- A swinging arm that holds crates is carried by a cabinet's 3 mm steel end wall, which is too thin alone. This part spreads the arm's loads over the wall's inner face.
- Datum: the arm's pivot axis, square to the wall; y away from the wall's folded corner, z up.
- A 30 mm round pivot boss passes at 0, 0, and a 16 mm stop pin at y -12, z 340.
- Loads act 31 mm inside the wall: up to 1,100 N down on the boss, up to 390 N sideways on the stop pin.
- The wall is flat from y -28 on; nearer the corner its fold begins. Other brackets leave it free from z -160 to 400. On one of a machine's four walls, two M8 nuts, 15 mm over their corners, also sit on this face, at y 25, z -62 and 62.
- Wash water runs down the wall.
- 120 a year, four per machine.

The boss puts 1,100 N x 31 mm = 34 N m into the wall, half above and half below the hole. Beside the 30 mm hole the plate is 43 mm wide. At 8 mm thick its modulus is 459 mm³, so it sees 37 MPa. The 3 mm wall over the same width would see about 260 MPa, beyond the yield of 304.

One plate takes both boss and stop pin, so their positions come from a single laser cut. It is 495 mm long, from z -130 to 365. It starts where the fold ends and is 42 mm wide, with a lobe out to y 45 that puts metal round the boss. The corners are rounded to 10 mm. Above and below the lobe the plate ends at y 14, which leaves 3.5 mm to the corners of the two M8 nuts.

The holes are 30.2 and 16.2 mm, just enough to slip boss and pin in before welding. The piece is flat 304 like the wall, so it is welded on without mixing metals.

The model, in build123d:

```python
"""Pivot doubler. It lies beside the fold of the cabinet's end, with its pivot on the origin."""

import math
from build123d import *

LANE = 325  # half the room between the beams, cabinets and posts
WELD_PLAY = 0.2  # of a hole over what is welded or bonded into it
END_T = 3
PIN_D = 16
BOSS_D = 30
HOLD_STOP = (348, 730)
HOLD_Y = 360
HOLD_Z = 390
DOUBLER_T, DOUBLER_W, DOUBLER_FROM, DOUBLER_LOBE = 8, 42, 260, 45  # it carries pivot and stop pin, and spreads their load over the wall


def bend_radius(t):
    """Inside radius of a fold in 304."""
    return t if t < 3 else math.ceil(2.5 * t) / 2


def outline(points, radius=0):
    """A plate's outline through its corners, all rounded alike."""
    area = sum(a[0] * b[1] - b[0] * a[1] for a, b in zip(points, [*points[1:], points[0]]))
    with BuildSketch() as plate:
        Polygon(*(points if area > 0 else points[::-1]), align=None)
        if radius:
            fillet(plate.vertices(), radius)
    return plate.sketch


def circles(d, points, mode=Mode.SUBTRACT):
    """Round holes in the sketch being built."""
    with Locations(*points):
        Circle(d / 2, mode=mode)


fold, pin = LANE + END_T + bend_radius(END_T) - HOLD_Y, (HOLD_STOP[0] - HOLD_Y, HOLD_STOP[1] - HOLD_Z)
edge, low, high, lobe = fold + DOUBLER_W, DOUBLER_FROM - HOLD_Z, pin[1] + 25, DOUBLER_LOBE
with BuildPart() as doubler:
    with BuildSketch(Plane.YZ):
        add(outline([(fold, low), (edge, low), (edge, -lobe), (lobe, -edge), (lobe, edge), (edge, lobe), (edge, high), (fold, high)], 10))
        Circle((BOSS_D + WELD_PLAY) / 2, mode=Mode.SUBTRACT)
        circles(PIN_D + WELD_PLAY, [pin])
    extrude(amount=DOUBLER_T / 2, both=True)

result = doubler.part
```
